- Top plate of a folding quadcopter's hub. It closes four arm hinges over a lower plate, 20 mm below, and carries the equipment stack.
- Datum: hub centre, x right, y rear, in mm. M3 screws, and 2.9 mm screws at the arm clips, pass at:
  - spacers (±10, ±71), (0, ±27)
  - arm hinges (±24, ±24)
  - arm clips (±41.5, ±58.9), (±36.6, ±63.9)
  - leg brackets (±46, ±4), (±68, 0)
  - equipment posts (±22.5, ±62), (±22.5, ±71), (±16, ±44)
- Arms point along the diagonals and fold 45°, until parallel to x. On each, an 8.4 mm wire duct, 11.7 mm out from the hinge, rises through the plate and swings with the arm.
- A 5 x 10 mm plug hangs through at (-8, 0); regulator leads pass near (0, -60).
- Clip collars begin 77.4 mm from the centre on the diagonals.
- Each clip pushes up with 193 N.
- Outdoor use; 20 a year.

Everything this plate does lies in one plane, so it is laser-cut from 1.9 mm aluminium 6061-T6, deburred and anodised. One cutting program places all the screw holes, 3.4 mm for M3, and needs no tooling for 20 pieces.

The outline is 154 x 160 mm. Its diagonal edges lie 77 mm from the centre, just inside the clip collars, so the plate backs each clip right up to the rim.

Four arc slots let the wire ducts swing. They follow the 11.7 mm radius through 45° and are 9.2 mm wide, which leaves 0.4 mm on each side of the duct.

A 38 mm central opening passes the hanging plug with room for its wires. Two 20 x 28 mm windows lie fore and aft of it; the front one takes the regulator leads. The webs between openings keep the spacer screws at (0, ±27) in solid metal, close to the hinges.

CAD program (CadQuery, mm):

```python
"""Upper hub plate."""

from math import cos, radians, sin
import cadquery as cq

SIDES = (1, -1)


def corners(x, y):
    """Four places, mirrored about both axes, in the order of the arms."""
    return [(x, -y), (x, y), (-x, y), (-x, -y)]


def polar(radius, angle, centre=(0, 0)):
    return centre[0] + radius * cos(radians(angle)), centre[1] + radius * sin(radians(angle))


M3_CLEAR = 3.4
PLATE = 1.9
HUB_QUARTER = [(15, 76), (18, 80), (43, 80), (44, 65), (67, 42), (77, 12)]
HUB_OPENING = 38
SPACERS = corners(10, 71) + [(0, 27), (0, -27)]
PIVOT_R = 34
ARM_ANGLES, FOLD_SENSE, ARM_FOLD = (-45, 45, 135, 225), (1, -1, 1, -1), 45
WIRE_SLOT_R = 11.7
WIRE_SLOT_W = 9.2
CLIP_AT = 37
CLIP_HOLES = (12.3, 19.3)
PARK_SCREW_X = 46
PARK_SCREW_Y = 4
PARK_OUTER_X = 68
STACK_X, SHORT_Y, TALL_Y = 22.5, 62, 71
POWER_POSTS = corners(16, 44)


def clip_screw(angle, sense, y):
    """A clip's screw, on the side that the arm does not fold to."""
    return polar(y, angle - sense * 90, polar(PIVOT_R + CLIP_AT, angle))


PIVOTS = [polar(PIVOT_R, a) for a in ARM_ANGLES]
CLIP_SCREWS = [clip_screw(a, s, y) for a, s in zip(ARM_ANGLES, FOLD_SENSE) for y in CLIP_HOLES]
PARK_SCREWS = [(side * x, y) for side in SIDES for x, y in ((PARK_SCREW_X, PARK_SCREW_Y), (PARK_SCREW_X, -PARK_SCREW_Y), (PARK_OUTER_X, 0))]
SHORTS, TALLS = corners(STACK_X, SHORT_Y), corners(STACK_X, TALL_Y)


def mirrored(quarter):
    """A whole outline from the corners of one quarter."""
    half = quarter + [(x, -y) for x, y in reversed(quarter)]
    return half + [(-x, y) for x, y in reversed(half)]


def wire_slot(pivot, angle, sense):
    """A slot along an arc about the pivot, from the arm's open place to its folded one."""
    inner, outer = WIRE_SLOT_R - WIRE_SLOT_W / 2, WIRE_SLOT_R + WIRE_SLOT_W / 2
    middle, end = angle + sense * ARM_FOLD / 2, angle + sense * ARM_FOLD
    start_tip = polar(WIRE_SLOT_W / 2, angle - sense * 90, polar(WIRE_SLOT_R, angle, pivot))
    end_tip = polar(WIRE_SLOT_W / 2, end + sense * 90, polar(WIRE_SLOT_R, end, pivot))
    return (
        cq.Workplane("XY")
        .moveTo(*polar(outer, angle, pivot))
        .threePointArc(polar(outer, middle, pivot), polar(outer, end, pivot))
        .threePointArc(end_tip, polar(inner, end, pivot))
        .threePointArc(polar(inner, middle, pivot), polar(inner, angle, pivot))
        .threePointArc(start_tip, polar(outer, angle, pivot))
        .close()
        .extrude(PLATE)
    )


plate = (
    cq.Workplane("XY")
    .polyline(mirrored(HUB_QUARTER))
    .close()
    .extrude(PLATE)
    .edges("|Z")
    .fillet(3)
    .faces(">Z")
    .workplane(origin=(0, 0, 0))
    .pushPoints(SPACERS + PIVOTS + CLIP_SCREWS + PARK_SCREWS + SHORTS + TALLS + POWER_POSTS)
    .hole(M3_CLEAR)
)
plate = plate.cut(cq.Workplane("XY").circle(HUB_OPENING / 2).extrude(PLATE))

# ways for the regulator's leads
lead_way = cq.Workplane("XY").rect(20, 28).extrude(PLATE).edges("|Z").fillet(5)
for y in (50, -50):
    plate = plate.cut(lead_way.translate((0, y, 0)))

# the arms' wire ducts swing in these slots
for pivot, angle, sense in zip(PIVOTS, ARM_ANGLES, FOLD_SENSE):
    plate = plate.cut(wire_slot(pivot, angle, sense))

result = plate
```
